A robot's driven wheel hangs on a swing arm, and one of these brackets stands on each side of the arm to hold its pivot pin under the deck. Measured from the pivot in the arm's middle plane, the arm with its bush flanges reaches 13 mm to each side, the pin is 8 mm thick, and the deck's underside is 109 mm above, with two M5 threads 27 mm out to the side and 15 mm apart fore and aft. Because the wheel sits outboard of the arm, each bracket sees up to 400 N up or down and 280 N fore and aft at the limit of grip, in a wet and dirty place; the yearly need is 6,000.

One bracket per side, rather than a single fork, lets the same simple L serve everywhere: turn it round and it fits the other side. It is 4 mm S355, laser-cut, folded once and powder-coated.

The leg's inner face stands 13.2 mm from the arm's middle, which leaves 0.2 mm beside the bush flange. It is 28 mm wide at the top, where bending is greatest, and tapers to a rounded foot 10 mm below the pin.

Fore and aft the leg bends edgewise: 280 × 105 / 523 = 56 MPa. A vertical pull bends the flange across its two screw holes: 400 × 11.8 / 45 = 105 MPa. Fore and aft, one screw also pulls with up to 280 × 109 / 21.5 = 1.4 kN, so the flange's corner may yield and is to be proved.

The 8.1 mm pin hole and the screw holes are drilled in a jig after folding, so that two brackets line up on one pin. The pin hole is plugged while the bracket is coated, since 0.07 mm of powder all round would leave 8.1 − 0.14 = 7.96 mm, too tight for the 8 mm pin; its bare wall is greased when the pin goes in.

CAD program (FreeCAD, mm):

```python
"""Arm hanger. One stands on each side of an arm; its origin is on the pivot, in the arm's middle."""

import math

import FreeCAD as App
import Part
from FreeCAD import Vector

SIDES = (-1, 1)
CLEAR = {3: 3.4, 4: 4.5, 5: 5.5, 6: 6.6}  # clearance holes
DECK_Z = 142
WHEEL_D = 114
AXLE_Z = WHEEL_D / 2
ARM_W = 24
ARM_PIVOT = (66, -24)
ARM_FORK, HANGER_T, HANGER_W, HANGER_SCREWS = ARM_W / 2 + 1.2, 4, 28, (54, 15)  # the hangers stand beyond the bushes' flanges
PIN_D = 8


def bent(x, end, z0, top, t, y):
    """The section of a sheet that rises from z0 at x and bends out to end; the inner radius is one thickness."""
    cx, cz = x + 2 * t, top - 2 * t

    def on_bend(r):
        return Vector(cx - r * math.sqrt(0.5), y, cz + r * math.sqrt(0.5))

    a, b = Vector(x, y, z0), Vector(x, y, cz)
    c, d = Vector(cx, y, top), Vector(end, y, top)
    e, f = Vector(end, y, top - t), Vector(cx, y, top - t)
    g, h = Vector(x + t, y, cz), Vector(x + t, y, z0)
    return Part.Face(Part.Wire([
        Part.LineSegment(a, b).toShape(),
        Part.Arc(b, on_bend(2 * t), c).toShape(),
        Part.LineSegment(c, d).toShape(),
        Part.LineSegment(d, e).toShape(),
        Part.LineSegment(e, f).toShape(),
        Part.Arc(f, on_bend(t), g).toShape(),
        Part.LineSegment(g, h).toShape(),
        Part.LineSegment(h, a).toShape(),
    ]))


top, half = DECK_Z - AXLE_Z - ARM_PIVOT[1], HANGER_W / 2
strip = bent(ARM_FORK, HANGER_SCREWS[0] / 2 + 8, -11, top, HANGER_T, -half).extrude(Vector(0, HANGER_W, 0))

points = [(-10, -10), (10, -10), (half, top - 20), (half, top), (-half, top), (-half, top - 20)]
profile = Part.makePolygon([Vector(0, y, z) for y, z in points + points[:1]])
outline = Part.Face(profile).extrude(Vector(HANGER_SCREWS[0], 0, 0))
# the two lower corners
corners = [e for e in outline.Edges if e.CenterOfMass.z < -9.9 and abs(e.CenterOfMass.y) > 9.9]
outline = outline.makeFillet(8, corners)

pin = Part.makeCylinder(PIN_D / 2 + 0.05, HANGER_SCREWS[0], Vector(0, 0, 0), Vector(1, 0, 0))
screws = [
    Part.makeCylinder(CLEAR[5] / 2, 12, Vector(HANGER_SCREWS[0] / 2, side * HANGER_SCREWS[1] / 2, top - 6))
    for side in SIDES
]
hanger = strip.common(outline).cut([pin] + screws).removeSplitter()

result = hanger
Part.show(result)
```
